- Hand grip for a needle valve that bleeds hydraulic pressure; the operator turns it slowly, in gloves, through up to three turns.
- Datum: the stem's axis at the panel's top; z up.
- Stem: 8 mm round up to z = 25, a 6 mm square from there to z = 34, then an M4 stud to z = 39.8. A washer (9 mm) and a dome nut (7 mm across flats) hold the grip down.
- The valve's panel nut, 21 mm across flats, reaches z = 8.5.
- The stem rises by 3 mm when open.
- Free space: 75 mm round the axis.
- Load: up to 4 N m.
- Rain, mud and knocks.
- 1,200 a year.

Four arms give gloved fingers something to push, and a quarter turn can be felt without looking. The handle is 58 mm across and 19 high. The arms' undersides are 29 mm above the panel, which leaves room for fingers over the panel nut.

If one arm takes the whole 4 N m, its end sees 138 N. At the hub, 22 mm further in, the arm of about 7.6 x 10 mm bends at some 32 MPa, which cast A356 bears.

Gravity die casting suits the solid arms, and 1,200 a year can carry a simple die. The shape has draft toward the underside, a 14 mm hub that flares into the arms, and webs of 7 mm radius between them.

After casting, the 6.05 mm square is broached. A 9 mm hole, 5 mm deep, lets the grip down over the round stem until it rests on the stem's shoulder. An 11 mm recess on top sinks the washer and the nut's hexagon.

The model, in build123d:

```python
"""Cross handle. z = 0 is its underside, 20 mm above the panel's top when the valve is shut."""

import math
from typing import NamedTuple
from build123d import *

Z = Vector(0, 0, 1)
POINT = 0.3  # length of a 118 degree drill's point, in diameters
DRAFT = math.tan(math.radians(1))
STEM_D = 8
SQUARE = 6
HANDLE_H = 19
HANDLE_R = 29
HANDLE_SEAT = 5
HANDLE_ROUND = 1.5
HANDLE_ARM_W, HANDLE_ARM_H, HANDLE_WEB, HANDLE_HUB_D, HANDLE_FLARE_R, HANDLE_RECESS_D, HANDLE_RECESS = 8, 10, 7, 14, 18, 11, 4


def at(point, way=Z, across=None):
    """A place whose z points along way."""
    return Location(Plane(Vector(point), x_dir=across, z_dir=way))


def section(*points, plane=Plane.XZ):
    """A closed outline; as (r, z) on XZ it is revolved about Z."""
    return plane * Face(Wire.make_polygon([Vector(p) for p in points]))


def rounded(face, radius, *corners):
    """A section with fillets at some of its (r, z) corners."""
    return face.fillet_2d(radius, [face.vertices().sort_by_distance((r, 0, z))[0] for r, z in corners])


def boss(point, way, d, length, mode=Mode.ADD):
    with Locations(at(point, way)):
        Cylinder(d / 2, length, align=(Align.CENTER, Align.CENTER, Align.MIN), mode=mode)


def bore(point, way, d, depth):
    boss(point, way, d, depth, Mode.SUBTRACT)


def drill(point, way, d, depth):
    """A blind hole that ends in the drill's point."""
    place = at(point, way)
    revolve(place * section((0, 0), (d / 2, 0), (d / 2, depth), (0, depth + POINT * d)), Axis(point, way), mode=Mode.SUBTRACT)


def lead_in(point, way, d):
    revolve(at(point, way) * section((0, 0), (d / 2 + 0.4, 0), (d / 2 - 0.4, 0.8), (0, 0.8)), Axis(point, way), mode=Mode.SUBTRACT)


class Holes(NamedTuple):
    """A line of a hole table. depth is that of the full diameter d; the core hole runs on by past."""
    name: str
    kind: str
    mouths: list
    way: Vector
    d: float
    depth: float
    core: float
    past: float = 0
    pitch: float = 0
    lead: bool = False


def drilled(name, mouths, way, d, depth):
    return Holes(name, "drilled", mouths, way, d, depth, d)


def through(name, mouths, way, d, wall):
    return drilled(name, mouths, way, d, wall + 0.5)


def sunk(name, mouths, way, d, depth):
    """With a flat floor."""
    return Holes(name, "sunk", mouths, way, d, depth, d)


def holes(*table):
    for h in table:
        for mouth in h.mouths:
            if h.kind == "drilled" or h.past:
                drill(mouth, h.way, h.core, h.depth + h.past)
            if h.kind not in ("drilled", "chamfered"):
                bore(mouth, h.way, h.d, h.depth)
            if h.lead:
                lead_in(mouth, h.way, h.d)


HANDLE_HOLES = [sunk("recess of the nut", [Z * HANDLE_H], -Z, HANDLE_RECESS_D, HANDLE_RECESS), through("pilot of the square", [Z * HANDLE_H], -Z, SQUARE + 0.2, HANDLE_H - HANDLE_SEAT),
                sunk("room of the stem", [Z * 0], Z, STEM_D + 1, HANDLE_SEAT)]
HANDLE_SQUARE = SQUARE + 0.05


def cast_cross_handle():
    hub, arm, pin = HANDLE_HUB_D / 2, HANDLE_H - HANDLE_ARM_H, (SQUARE / 2 - 0.9, HANDLE_H - HANDLE_RECESS)
    with BuildPart() as part:
        for z, inset in ((0, 2.1 * DRAFT * HANDLE_H), (HANDLE_H, 0)):
            with BuildSketch(Plane.XY.offset(z)) as cross:
                for angle in (0, 90):
                    RectangleRounded(2 * (HANDLE_R - inset), HANDLE_ARM_W - 2 * inset, 2.5 - inset, rotation=angle)
                fillet(cross.vertices().sort_by_distance((0, 0, 0))[:4], HANDLE_WEB + inset)
        loft()
        fillet(part.edges().group_by(Axis.Z)[-1], HANDLE_ROUND)
        with BuildSketch(Plane.XZ):  # the hub flares into the arms
            with BuildLine():
                TangentArc((HANDLE_FLARE_R, arm), (hub, 0), tangent=(-1, 0))
                Polyline((HANDLE_FLARE_R, arm), (HANDLE_R + 1, arm), (HANDLE_R + 1, 0), (hub, 0))
            make_face()
        revolve(axis=Axis.Z, mode=Mode.SUBTRACT)
        revolve(rounded(section((0, 0), (SQUARE / 2 - 0.3, 0), pin, (0, pin[1])), 1.8, pin), Axis.Z, mode=Mode.SUBTRACT)  # cored for the square
    return part.part


with BuildPart() as part:
    add(cast_cross_handle())
    holes(*HANDLE_HOLES)
    Box(HANDLE_SQUARE, HANDLE_SQUARE, 2 * HANDLE_H, mode=Mode.SUBTRACT)

result = part.part
```
